A plastic pod on a robot's mast holds a lidar that looks out over its lid. Design the lid.

Positions from the lidar's axis (rearward positive), heights from the pod's rim:
- Rim outline: sides at ±160 as far back as −38, then slanting in to ±52 at +46. The front is an arc of radius 380 that reaches −132. Corners have a radius of 34.
- Two columns in the pod end level with the rim, at ±110 across, −65. M4 screws come up through them.
- The lidar's body is 72 mm across and goes in from above after the lid is on. Its window runs from 3 to 49 high; the upper half must stay free.
- The mast is behind.

Dust falls on it; rain doesn't. 200 a year.

The lid needs a lip, a well and screw posts in one thin shell. Moulded ABS gives all of these, and the shape draws straight up out of a two-part tool without slides.

The walls are 3 mm. The lip hangs 2 mm below the rim and stands 2 mm outside it, so dust can't fall into the joint. Two posts rest on the pod's columns, each with a 5 mm hole for a melted-in M4 insert. No screw shows from above.

A hole of 73 lets the lidar through. Round it lies a well of radius 45, open toward the mast, whose floor is level with the window's lower edge. The rest of the lid slopes up to only 16 above the rim, well under the window's middle at 26.

Where the wall turns at the well, its radii are 1.5 inside and 4.5 outside. The wall thus stays 3 mm thick round the corner and doesn't sink as it cools.

The part in build123d (millimetres):

```python
"""Pod lid. Its origin is on the lidar's axis, level with the lip's lower edge, 2 under the pod's rim; y points rearward.
The y values among the constants count from the robot's nose, and LIDAR_Y is taken off them."""

import math
from build123d import *

SIDES = (1, -1)
POD_WALL = 3
POD_DRAFT = 1
POD_X, POD_FRONT, POD_FRONT_R, POD_WAIST, POD_TAIL = 160, 128, 380, 222, (52, 306)
LID_LIP, LID_EDGE, LID_RISE, LID_SLOPE, LID_LAP, LID_SCREW = 5, 5, 13, 20, 2, (110, 195)
LIDAR_Y = 260
LIDAR_D = 72
WELL_D = 90
LID_INSIDE_R, LID_OUTSIDE_R = POD_WALL / 2, 1.5 * POD_WALL  # where the lid's wall turns a corner
X, Y, Z = (1, 0, 0), (0, 1, 0), (0, 0, 1)
DOWN = (0, 0, -1)
BASE = (Align.CENTER, Align.CENTER, Align.MIN)


def seat(at, way=Z):
    """The place whose z points along way."""
    return Location(Plane(at, x_dir=Y if abs(way[0]) else X, z_dir=way))


def both(half):
    """A symmetric outline from its right half."""
    return [*half, *[(-x, y) for x, y in reversed(half)]]


def parallel(path, by):
    """The open path that runs to the right of the given one."""
    ways = [(Vector(b) - Vector(a)).normalized() for a, b in zip(path, path[1:])]
    sides = [Vector(w.Y, -w.X) for w in ways]
    mitres = [sides[0], *[(a + b) / (1 + a.dot(b)) for a, b in zip(sides, sides[1:])], sides[-1]]
    return [(x + by * m.X, y + by * m.Y) for (x, y), m in zip(path, mitres)]


def outline(points, radii=(), plane=Plane.XY):
    """A polygon, each corner rounded by its radius."""
    with BuildSketch() as sketch:
        Polygon(*points, align=None)
        for point, radius in zip(points, radii):
            if radius:
                fillet(sketch.vertices().sort_by_distance(point)[0], radius)
    face = sketch.face()
    return plane * (face if face.normal_at().Z > 0 else -face)


def boss(d, length, *points, way=Z, mode=Mode.ADD):
    """Round bars that start at points and run along way."""
    with Locations(*[seat(p, way) for p in points or [(0, 0, 0)]]):
        Cylinder(d / 2, length, align=BASE, mode=mode)


def drill(d, depth, *points, way=DOWN):
    boss(d, depth, *points, way=way, mode=Mode.SUBTRACT)


def at_z(points, z):
    return [(x, y, z) for x, y in points]


def pod_plan(inset, z):
    half = [(POD_X, POD_FRONT - 20), (POD_X, POD_WAIST), POD_TAIL]
    with BuildSketch() as plan:
        add(outline([(x, y - LIDAR_Y) for x, y in parallel(both(half), -inset)]))
        with Locations((0, POD_FRONT + POD_FRONT_R - LIDAR_Y)):
            Circle(POD_FRONT_R - inset, mode=Mode.INTERSECT)
        fillet(plan.vertices(), 34 - inset)
    return Pos(0, 0, z) * plan.face()


LID_SCREWS = [(s * LID_SCREW[0], LID_SCREW[1] - LIDAR_Y) for s in SIDES]
LID_TOP = LID_EDGE + LID_RISE


def drafted(d, points, z, length, angle=POD_DRAFT, mode=Mode.ADD):
    """Round posts of diameter d at z, that widen along length; a negative angle narrows them."""
    wide = d + 2 * abs(length) * math.tan(math.radians(angle))
    with Locations(*[seat(p, Z if length > 0 else DOWN) for p in at_z(points, z)]):
        Cone(d / 2, wide / 2, abs(length), align=BASE, mode=mode)


def lid_notch(grown, floor, radius):
    """The recess round the lidar, open toward the mast."""
    with BuildPart() as notch:
        with BuildSketch(Plane.XY.offset(floor)):
            with Locations((0, WELL_D / 2)):
                SlotCenterToCenter(WELL_D, WELL_D + 2 * grown, rotation=90)
        extrude(amount=LID_TOP, taper=-3)
        fillet(notch.edges().group_by(Axis.Z)[0], radius)
    return notch.part


def lid_hollow():
    knee = LID_EDGE - 2
    with BuildPart() as room:
        extrude(pod_plan(POD_WALL - LID_LIP, 0), amount=knee, dir=Z)
        loft([pod_plan(POD_WALL - LID_LIP, knee), pod_plan(LID_SLOPE + 1, LID_TOP - POD_WALL)], ruled=True)
        add(lid_notch(POD_WALL, LID_LAP, LID_OUTSIDE_R), mode=Mode.SUBTRACT)
        fillet(room.edges(Select.NEW).filter_by_position(Axis.Z, knee, LID_TOP), LID_INSIDE_R)
    return room.part


with BuildPart() as lid:
    loft([pod_plan(-LID_LIP, 0), pod_plan(0.2 - LID_LIP, LID_EDGE), pod_plan(LID_SLOPE, LID_TOP)], ruled=True)
    add(lid_notch(0, LID_EDGE, LID_INSIDE_R), mode=Mode.SUBTRACT)
    fillet(lid.edges(Select.NEW), LID_OUTSIDE_R)
    add(lid_hollow(), mode=Mode.SUBTRACT)
    drafted(9.4, LID_SCREWS, LID_LAP, LID_TOP - LID_LAP - 1)
    fillet(lid.edges(Select.NEW), 1)
    drafted(5, LID_SCREWS, LID_LAP, LID_TOP - LID_LAP - POD_WALL, -0.5, Mode.SUBTRACT)  # for heat-set inserts
    drill(LIDAR_D + 1, LID_EDGE, way=Z)

result = lid.part
```
